- Road wheel of a toy truck; it must spin freely when pushed along a floor.
- Datum: centre of the wheel's inner face, z outward.
- Axle: a 2 mm steel pin, 11 mm above the floor. It goes in through the wheel, and its knurled end, 2.2 mm across, is pressed into the stub. Its head is 3.8 mm across and 1.1 mm high, with the underside at z 7.35.
- Inboard, a stub 4.8 mm across ends at z 3.95, about 5 mm across at its root.
- The cab's side is level with z 9, and the wheel should look flush with it. Bodywork leaves 11.8 mm of radius.
- Loads: 68 N up through the tread, 67 N pulling outward.
- Needed: 1.2 million a year, so seconds of moulding time and grams count.

At 1.2 million a year the wheel should be one shot with no bearing and no slide. Polypropylene is cheap, survives drops and runs dry on steel. The mould parts round the middle of the tread, the widest point, so both halves pull straight off.

The size follows from the axle height and the cab side: 22 mm across and 9 mm wide. The hub runs from z 4.1 to 7.2. Between stub and pin head that leaves 3.4 - 3.1 = 0.3 mm of end play. The bore is 2.25 mm: it lets the pin's 2.2 mm knurl through, and on the 2 mm shank it is a loose fit that still turns with some dirt in it.

Between its chamfers the bore is 2.6 mm long, so the pin presses on it with 68 / (2 × 2.6) = 13 MPa. Pulled outward, the hub bears on the head's ring with 67 / 5.8 = 11.5 MPa. Both are well below PP's yield of about 30.

The back is hollow round the stub, which saves plastic. Twelve notches on each shoulder, staggered, make the tread. Three windows and three studs dress the face.

The part in build123d (millimetres):

```python
"""Wheel."""

import math
from functools import cache
from build123d import *

ARC = "arc"  # outlines are lists of (u, v), (u, v, corner radius) or (u, v, ARC), a point that an arc passes through
FINE = 0.6
LEAD = 0.3
GAP = 0.2
RUNNING_HOLE = 2.25
WHEEL_R = 11
WHEEL_W = 9
HUB_X = (4.1, 7.2)
WHEEL = [(RUNNING_HOLE / 2, HUB_X[0] + LEAD), (RUNNING_HOLE / 2 + LEAD, HUB_X[0]), (2.3, HUB_X[0]), (2.4, 5.7), (6.2, 5.7),
         (7.8, 7.2), (9, 7.2, 0.6), (9.15, 0), (10.85, 0, 1.5), (WHEEL_R, 4.5),
         (10.85, WHEEL_W, 1.8), (8.4, WHEEL_W), (8.3, 8.6), (7.9, 8.6), (7.8, 8.9), (7.3, 8.9), (5.7, HUB_X[1]), (2.8, HUB_X[1]), (2.6, 7.9), (2.15, 7.9),
         (2.05, HUB_X[1]), (RUNNING_HOLE / 2 + GAP, HUB_X[1]), (RUNNING_HOLE / 2, HUB_X[1] - GAP)]
TREADS, TREAD_W, TREAD = 12, 0.8, [(9.3, 10), (9.4, 8.55), (10.1, 8.1), (10.55, 6.6), (12, 6.6), (12, 10)]
INNER_TREAD = [(10.1, -1), (10.2, 0.6), (10.6, 2.2), (12, 2.2), (12, -1)]  # each lies between two of the outer notches
WHEEL_WINDOW, WHEEL_STUD, WHEEL_STUD_D = [(3.2, -1.1), (5.1, -1.9), (5.45, 0, ARC), (5.1, 1.9), (3.2, 1.1)], (6.5, 8.4), 1.1
WHEEL_RIDGE = [(6, -1.8), (6.7, -2), (7, 0, ARC), (6.7, 2), (6, 1.8), (6.25, 0, ARC)]


def spot(axis, at, u, v):
    return Vector({"x": (at, u, v), "y": (u, at, v), "z": (u, v, at)}[axis])


def turned(outline, degrees):
    c, s = math.cos(math.radians(degrees)), math.sin(math.radians(degrees))
    return [(p[0] * c - p[1] * s, p[0] * s + p[1] * c, *p[2:]) for p in outline]


def corners(outline):
    """Each point with the directions that lead to and from it."""
    points = [Vector(p[0], p[1]) for p in outline]
    return [(p, (p - points[k - 1]).normalized(), (points[(k + 1) % len(points)] - p).normalized()) for k, p in enumerate(points)]


def mitre(before, after):
    return Vector(-before.Y - after.Y, before.X + after.X) / (1 + before.dot(after))


def inset(outline, by):
    """The outline moved inward all round; its corner radii follow."""
    hand = math.copysign(1, sum(a[0] * b[1] - a[1] * b[0] for a, b in zip(outline, outline[1:] + outline[:1])))
    moved = []
    for (p, before, after), old in zip(corners(outline), outline):
        q, r = p + mitre(before, after) * by * hand, old[2] if len(old) > 2 else 0
        if r and r != ARC:
            r = max(r - by * hand * math.copysign(1, before.cross(after).Z), 0.15)
        moved.append((q.X, q.Y, r))
    return moved


def sketch(axis, at, outline):
    chain = []
    for (p, before, after), point in zip(corners(outline), outline):
        r = point[2] if len(point) > 2 else 0
        if r and r != ARC:
            half = math.acos(before.dot(after)) / 2
            middle = p + (after - before).normalized() * r * (1 / math.cos(half) - 1)
            chain += [(p - before * r * math.tan(half), False), (middle, True), (p + after * r * math.tan(half), False)]
        else:
            chain.append((p, r == ARC))
    chain = [(spot(axis, at, p.X, p.Y), on_arc) for p, on_arc in chain]
    edges = []
    for (a, a_on_arc), (b, on_arc), (c, _) in zip(chain, chain[1:] + chain[:1], chain[2:] + chain[:2]):
        if not a_on_arc:
            edges.append(Edge.make_three_point_arc(a, b, c) if on_arc else Edge.make_line(a, b))
    return Face(Wire(edges))


def lean(depth, draft=FINE):
    return abs(depth) * math.tan(math.radians(draft))


def pad(axis, start, end, *outlines, draft=0, mode=Mode.ADD):
    """Extrudes the outlines from start to end; with draft they lean inward on the way."""
    for outline in outlines:
        if draft:
            loft([sketch(axis, start, outline), sketch(axis, end, inset(outline, lean(end - start, draft)))], ruled=True, mode=mode)
        else:
            extrude(sketch(axis, start, outline), abs(end - start), dir=spot(axis, end - start, 0, 0).normalized(), mode=mode)


def pocket(axis, start, end, *outlines, draft=0):
    pad(axis, start, end, *outlines, draft=draft, mode=Mode.SUBTRACT)


def turn(axis, centre, profile, mode=Mode.ADD):
    """Revolves (radius, place along the axis) about the line through centre."""
    u, v = centre
    if axis == "x":
        face = sketch("y", u, [(p[1], v + p[0], *p[2:]) for p in profile])
    elif axis == "y":
        face = sketch("x", u, [(p[1], v + p[0], *p[2:]) for p in profile])
    else:
        face = sketch("y", v, [(u + p[0], *p[1:]) for p in profile])
    revolve(face, Axis(spot(axis, 0, u, v), spot(axis, 1, 0, 0)), mode=mode)


def boss(axis, centre, root, tip, d, draft=FINE, lead=0, mode=Mode.ADD):
    """A round post, d across at its tip."""
    end = [(d / 2, tip - math.copysign(lead, tip - root)), (d / 2 - lead, tip)] if lead else [(d / 2, tip)]
    turn(axis, centre, [(0, root), (d / 2 + lean(tip - root, draft), root), *end, (0, tip)], mode)


@cache
def make_wheel():
    with BuildPart() as wheel:
        turn("z", (0, 0), WHEEL)
        for outline, start in ((TREAD, 0), (INNER_TREAD, 180 / TREADS)):
            notch = extrude(sketch("y", -TREAD_W / 2, outline), TREAD_W, dir=(0, 1, 0), mode=Mode.PRIVATE)
            with PolarLocations(0, TREADS, start):
                add(notch, mode=Mode.SUBTRACT)
        for k in range(3):
            pocket("z", 5, WHEEL_W, turned(WHEEL_WINDOW, 120 * k))
            pad("z", HUB_X[1], WHEEL_STUD[1], turned(WHEEL_RIDGE, 120 * k + 60))
            boss("z", turned([(WHEEL_STUD[0], 0)], 120 * k)[0], HUB_X[1], WHEEL_STUD[1] + 0.2, WHEEL_STUD_D, 0, 0.2)
    return wheel.part


result = make_wheel()
```
